Small coil springs, 9 mm outside and 20 N/mm stiff, centre a floating mandrel inside its round housing. Each spring needs an adjustable outer seat that is screwed in from outside. The tapped holes are M12 × 1 and run radially through the housing's wall, which is 14 mm thick on one housing and 8 mm on the other. In the middle setting the seat's inner end is level with the inside of the wall. The flange that the springs push from lies 1 mm further in, and only 0.5 mm when the mandrel has shifted by its full 0.5 mm. The most heavily loaded spring pushes with 92 N, and with 102 N when the mandrel has shifted by 0.5 mm. The setting is made once, by hand, on the bench. Coolant mist reaches the outside. With eight in each machine, 96 are needed a year.

One plug should serve both housings, so the thinner wall decides: at 8 mm long it sits flush inside and out there, and sinks into the 14 mm wall of the other.

The fine thread does the adjusting. One turn moves the seat 1 mm, which changes the spring's force by 20 N, so a few newtons can be set by eye. From the middle setting the plug may go in by less than half a turn, or 10 N; beyond that it would touch the flange at full shift and block the float. A load of 102 N is nothing for six full turns of M12. Medium threadlocker, put on the degreased thread before the plug is set, then holds the setting and keeps the mist out.

I turn it from C45 bar, thread it and part it off, then mill a slot 2 mm wide and 2.5 mm deep for a screwdriver. A slot needs less depth than a hexagon socket and leaves 5.5 mm of solid metal behind the spring. Both ends have a 0.7 mm chamfer to start the thread. The flat that remains is Ø10.6 and carries the whole 9 mm spring. Blackening is enough protection.

CAD program (CadQuery, mm):

```python
"""Spring plug."""

import cadquery as cq

SPRING_PLUG_THREAD = (12, 1)
SPRING_PLUG_L = 8
SPRING_PLUG_SLOT = (2, 2.5)

plug = (
    cq.Workplane("YZ")
    .circle(SPRING_PLUG_THREAD[0] / 2)
    .extrude(SPRING_PLUG_L)
    .edges("<X or >X")
    .chamfer(0.7)
)

slot = (
    cq.Workplane("YZ", origin=(SPRING_PLUG_L, 0, 0))
    .rect(2 * SPRING_PLUG_THREAD[0], SPRING_PLUG_SLOT[0])
    .extrude(-SPRING_PLUG_SLOT[1])
)

result = plug.cut(slot)
```
